- Carries the magnet that tells a servo motor's encoder where the shaft stands. It must not slip or creep along the shaft.
- Datum: rear face of the rear bearing's inner ring, 8.9 mm across; the outer parts beside it stand still.
- Shaft end: 5.98 mm in diameter, 6.8 mm long, with a flat 2.6 mm from the axis over its last 4 mm.
- Magnet: 6 x 2 mm disc, magnetised across, bonded, free face at 10 mm. Steel close to it would distort its field.
- A fixed plate with a 10 mm bore surrounds the shaft from 0 to 2 mm. Its screw heads reach in to 8.1 mm from the axis, up to 4 mm.
- Further back there is room for 18 mm in diameter.
- 4,500 rpm, both ways; the load is only its own inertia.
- Must come off with a key. 20,000 a year.

The magnet's field must reach the sensor undisturbed, so the hub is brass, C360 because it turns and taps cleanly.

A nose 8.4 mm across stops on the inner ring and sets the magnet's height without a gauge. It stays inside the ring's 8.9 mm and passes the plate's bore with 0.8 mm a side. The nose is 2.8 mm long, so the wider body begins 0.8 mm behind the plate.

The 6 mm bore is 7 mm deep and takes the whole shaft end. Two M3 set screws, a quarter turn apart at 5.2 mm, lock it. One lands on the flat and fixes the angle, the other presses on the round. The body is 12 mm across, so that 3 mm long screws hardly stand out of it.

The magnet's pocket is 6.03 mm across and 2 deep. A 1 mm web with a 4.5 mm hole separates it from the bore and keeps the steel shaft 1.2 mm away from the magnet.

The part in FreeCAD (millimetres):

```python
"""Encoder hub."""

import math

import FreeCAD as App
import Part
from FreeCAD import Vector

LEAD_IN = 0.3
BOND_GAP = 0.03  # on diameter
REAR_BEARING = (6, 8.9, 15, 5)  # 696
HUB_D = 12
HUB_NOSE_D = 8.4
HUB_NOSE_L = 2.8
HUB_BORE_L = 7
HUB_WEB_D = 4.5
HUB_L = 10
SET_SCREW_Z = 5.2
SET_SCREW_ANGLES = (0, 270)
SENSE_MAGNET = (6, 2)


def polar(radius, angle):
    return radius * math.cos(math.radians(angle)), radius * math.sin(math.radians(angle))


def half_section(*corners):
    """A face through (radius, z) corners, to revolve about z."""
    points = [Vector(r, 0, z) for r, z in corners]
    return Part.Face(Part.makePolygon(points + points[:1]))


bore, pocket, floor, r = REAR_BEARING[0] / 2, (SENSE_MAGNET[0] + BOND_GAP) / 2, HUB_L - SENSE_MAGNET[1], HUB_D / 2
hub = half_section((bore + LEAD_IN, 0), (HUB_NOSE_D / 2, 0), (HUB_NOSE_D / 2, HUB_NOSE_L), (r - LEAD_IN, HUB_NOSE_L), (r, HUB_NOSE_L + LEAD_IN), (r, HUB_L - LEAD_IN),
                   (r - LEAD_IN, HUB_L), (pocket + LEAD_IN, HUB_L), (pocket, HUB_L - LEAD_IN), (pocket, floor), (HUB_WEB_D / 2, floor),
                   (HUB_WEB_D / 2, HUB_BORE_L), (bore, HUB_BORE_L), (bore, LEAD_IN)).revolve(Vector(0, 0, 0), Vector(0, 0, 1), 360)
for angle in SET_SCREW_ANGLES:
    hub = hub.cut(Part.makeCylinder(3 / 2, HUB_D, Vector(0, 0, SET_SCREW_Z), Vector(*polar(1, angle), 0)))

result = hub
Part.show(result)
```
